- Seals a plastic cover to the rear rim of a robot joint's cast housing.
- The joint plane tilts 17° from square to the housing's axis. Datum: the point where the two cross.
- Housing's rim, seen along the axis: Ø112 outside, Ø102 inside.
- Cover's rim, seen the same way: Ø112 outside, about Ø105 inside. Ribs on the cover dip into the housing's bore, out to Ø101.8.
- With its screws tight the cover stands 1 mm off the housing, measured along the axis. Only four small M3 screws close it, so it must not need much force.
- Splashes and dust, IP54; the cover comes off for service. The gasket is glued to the housing's rim.
- Three go into each robot: 1,200 a year.

Four M3 screws cannot squeeze solid rubber evenly round such a long seam, so I use soft closed-cell foam; open cells, pressed so little, would let water through. At 1.5 mm thick it is pressed to about 1 mm, a third of its height, which also takes up unevenness in the cast and moulded rims.

The rims are round seen along the axis, but the gasket lies in the tilted plane. Its outline is therefore an ellipse, longer by 1 / cos 17°: 116.7 x 111.6 mm outside and 108.8 x 104 mm inside.

On the housing the outside lies 0.2 mm within the rim. The edge is cut square to the tilted sheet, so at the low end of the slope it leans out and can stand about 0.2 mm proud under the cover. The foam shows as a thin line in the 1 mm gap. The inside clears the cover's ribs by about 1 mm, and by about 0.7 mm at the high end, where its edge leans in, so they do not drag it along when the cover goes on. That leaves a strip nearly 4 mm wide, cut flat from sheet.

CAD program (build123d, mm):

```python
"""Large gasket, drawn flat: the origin is the datum, z = 0 the face on the housing, and z runs square to the joint plane."""

import math
from dataclasses import dataclass
from build123d import *

BAND_T = 0.8
LINER_ROOM = 0.3
CORD = 1.5
GROOVE_DEPTH = 1.15
LAND_WALL = 3
GAP_SEAL_H = 4
WALL = 4
SLANT = 17
GASKET_T = 1.5
RIM_W = 5
SPOKE_T = 6
BEARING_W, SEAL_W, SPRING_H, FLANGE_RIM, FLANGE_LIP, CARRIER_LIP = 7, 4, 1, 5, 1, 2
CARRIER_FLANGE = 4
PLATE_T = 10
RING_ROOM = 5
MOTOR_RING_W = 4
RING_W = 3
RING_HUB_W = 3.5
AIR_GAP = 0.5
BOARD_POST = 9
BOARD_T = 1.6
PLUG_BODY = 2
SOCKET_H = 9.5
SHEATH_H = 5


@dataclass(eq=False)
class Size:
    """One size of joint module. z runs from the housing's front face to the cover, x toward the neck."""

    name: str
    d: float  # housing at its front face; band
    belly: float
    socket_d: float  # torque disc's rim in the neck
    neck_screws: int  # they hold the peak torque and the peak bending together by friction
    land_d: float  # torque disc's collar in the joint's lip seal
    rim_bore: float
    spoke_w: float
    beam_w: float
    hub_d: float
    hub_root: float  # radius at the hub's foot, where the arm's bending enters the spokes
    hub_screw: float
    hub_pcd: float
    output: float  # z of the gear's output face
    race_d: float  # crossed roller bearing
    bearing_d: float
    gear_flange: tuple  # diameter, from, to
    gear_end: float
    gear_screw: float
    gear_screws: int
    gear_pcd: float
    cup_d: float
    cam_w: float
    clip_groove: float
    pilot_d: float  # carrier in the housing
    seat_end: float
    stator_d: float
    rotor_d: float
    stack: float
    end_turns: float
    coil_bore: float
    journal: float
    brake_d: float
    brake_w: float
    brake_pcd: float
    plate_bore: float
    ring_room_d: float
    post_pcd: float
    lead_r: float  # the motor's three cores, which pass outside the brake
    lead_d: float
    board_d: float
    core_d: float  # 48 V cores in the output tube: 2.5 and 1.5 mm2, at the largest thin-wall size of ISO 6722
    bundle_d: float

    def __post_init__(self):
        self.flange_d, self.flange_front, self.mouth = self.gear_flange
        self.band_bore = self.d - 2 * BAND_T
        self.band_seat = self.band_bore - 2 * LINER_ROOM
        self.gap_seal_d, self.land_bore = self.land_d + 2 * GAP_SEAL_H, self.land_d - 2 * LAND_WALL
        self.groove_d, self.o_ring = self.socket_d - 2 * GROOVE_DEPTH, self.socket_d - 2 * CORD
        self.window_depth = SPOKE_T + self.hub_root / 2
        self.cover_seat = self.d - 2 * RIM_W
        self.skirt_d = self.flange_d + 0.4
        self.shoulder = self.mouth + CARRIER_FLANGE
        self.mouth_d = self.stator_d + 2
        self.ball_d = self.journal + 12  # 68 series
        self.seal_d = self.journal + 8
        self.shaft_d = self.journal + 3
        self.cam = self.gear_end - 1 - self.cam_w
        self.spring = self.gear_end + SEAL_W + FLANGE_LIP
        self.front_ball = self.spring + SPRING_H
        self.stator = max(self.gear_end + FLANGE_RIM + 2 + self.end_turns, self.front_ball + BEARING_W + 1)
        self.stator_end = self.stator + self.stack
        self.rear_ball = self.stator_end + self.end_turns + 2
        self.brake = self.rear_ball + BEARING_W + CARRIER_LIP
        self.plate = self.brake + self.brake_w
        self.deck = self.plate + PLATE_T
        self.plate_d = self.pilot_d - 1
        self.nose = self.flange_front + 0.5
        self.code_ring = self.plate + RING_ROOM - AIR_GAP - MOTOR_RING_W
        self.shaft_end = self.code_ring + MOTOR_RING_W
        self.tube_end = self.deck + AIR_GAP + RING_W + RING_HUB_W
        self.board = self.deck + BOARD_POST
        self.plug = self.board - SOCKET_H - 0.5 - PLUG_BODY - SHEATH_H
        self.board_top = self.board + BOARD_T


LARGE = Size(
    "Large", d=112, belly=117, socket_d=100, neck_screws=16, land_d=100, rim_bore=86, spoke_w=10, beam_w=6,
    hub_d=56, hub_root=3, hub_screw=6, hub_pcd=42,
    output=3, race_d=66, bearing_d=88, gear_flange=(106, 17, 26), gear_end=40,
    gear_screw=4, gear_screws=12, gear_pcd=98.5, cup_d=63, cam_w=10, clip_groove=22.9, pilot_d=91, seat_end=47,
    stator_d=85, rotor_d=51, stack=26, end_turns=8, coil_bore=55, journal=25,
    brake_d=71, brake_w=16, brake_pcd=65, plate_bore=82, ring_room_d=53, post_pcd=63,
    lead_r=37.5, lead_d=2.4, board_d=84, core_d=3, bundle_d=6.9)
CUT = Mode.SUBTRACT


def seam_ellipse(r, mode=Mode.ADD):
    Ellipse(r / math.cos(math.radians(SLANT)), r, mode=mode)


s = LARGE

with BuildPart() as part:
    with BuildSketch():
        seam_ellipse(s.d / 2 - 0.2)
        seam_ellipse(s.d / 2 - WALL, CUT)
    extrude(amount=GASKET_T)

result = part.part
```
